- Job: gives a quick-release latch something to pull against, so that a mobile robot's side skirt is held to its chassis.
- Datum: top of the chassis floor, and the skirt's inner face, which stands upright on it.
- Floor: 8 mm steel, may be drilled and tapped. The bracket must come off from above, because a wheel unit is taken out past it.
- Latch: centre 68 mm above the floor. Its body, 24.2 wide and 36 high, stands 3 mm behind the skirt's inner face.
- Pawl: 10 mm wide, adjustable for the thickness it clamps. Closed, it points up and ends 28 mm above the latch's centre. Open, it points straight back within the body's height, and must come away with the skirt.
- Load: someone tugs at the skirt with 100 N at this latch.
- Indoors, dry. 200 a year.

The latch needs a wall close behind the skirt with a hole that body and open pawl can leave through. An angle folded from 4 mm S235 gives wall and foot in one piece, laser-cut with one bend and no tool.

The wall lies against the skirt, 50 mm wide and 114 high. Its window is 27 × 41 mm, which leaves 1.4 mm beside the latch body and 2.5 mm above and below. The closed pawl overlaps the wall above the window by 7.5 mm.

The weakest place is beside the window, where two strips of 11.5 mm remain. A pull of 100 N acts about 45 mm above the window's lower edge: 4,500 N mm over 61 mm³ is 73 MPa, well below the steel's 235.

The 40 mm foot has two 5.5 mm holes for M5 screws, 26 mm behind the skirt, driven from above. The bend's inner radius equals the sheet's thickness. Powder coat keeps off rust.

The part in FreeCAD (millimetres):

```python
"""Latch bracket."""

import FreeCAD as App
import Part
from FreeCAD import Vector
from math import sqrt

CLEAR = {3: 3.4, 4: 4.5, 5: 5.5, 6: 6.6, 8: 9, 12: 13.5}
LATCH_Z = 104
LATCH_BODY = (23, 36, 5)
FLOOR_Z, PLATE_T = 28, 8
FLOOR_TOP = FLOOR_Z + PLATE_T
BRACKET = (50, 40, 4, 114)
BRACKET_SCREWS = [(-14, 26), (14, 26)]
LATCH_WINDOW = (LATCH_BODY[0] + 4, LATCH_BODY[1] + 5)


def make_latch_bracket():  # the latch's pawl pulls the skirt against it; unscrews to let a wheel unit out
    length, foot, wall, height = BRACKET
    x = -length / 2
    bend = 2 * wall  # outer radius; the inner one is wall, about the same centre
    outer_mid = bend - bend / sqrt(2)
    inner_mid = bend - wall / sqrt(2)

    foot_lines = Part.makePolygon([
        Vector(x, bend, 0), Vector(x, foot, 0), Vector(x, foot, wall), Vector(x, bend, wall),
    ])
    inner_arc = Part.Arc(Vector(x, bend, wall), Vector(x, inner_mid, inner_mid), Vector(x, wall, bend))
    wall_lines = Part.makePolygon([
        Vector(x, wall, bend), Vector(x, wall, height), Vector(x, 0, height), Vector(x, 0, bend),
    ])
    outer_arc = Part.Arc(Vector(x, 0, bend), Vector(x, outer_mid, outer_mid), Vector(x, bend, 0))
    side = Part.Wire(foot_lines.Edges + [inner_arc.toShape()] + wall_lines.Edges + [outer_arc.toShape()])
    angle = Part.Face(side).extrude(Vector(length, 0, 0))

    width, tall = LATCH_WINDOW
    window = Part.makeBox(width, wall, tall, Vector(-width / 2, 0, LATCH_Z - FLOOR_TOP - tall / 2))
    window = window.makeFillet(2, [e for e in window.Edges if e.BoundBox.YLength > wall / 2])
    angle = angle.cut(window)

    for sx, sy in BRACKET_SCREWS:
        angle = angle.cut(Part.makeCylinder(CLEAR[5] / 2, 3 * wall, Vector(sx, sy, -wall)))
    return angle.removeSplitter()


result = make_latch_bracket()
Part.show(result)
```
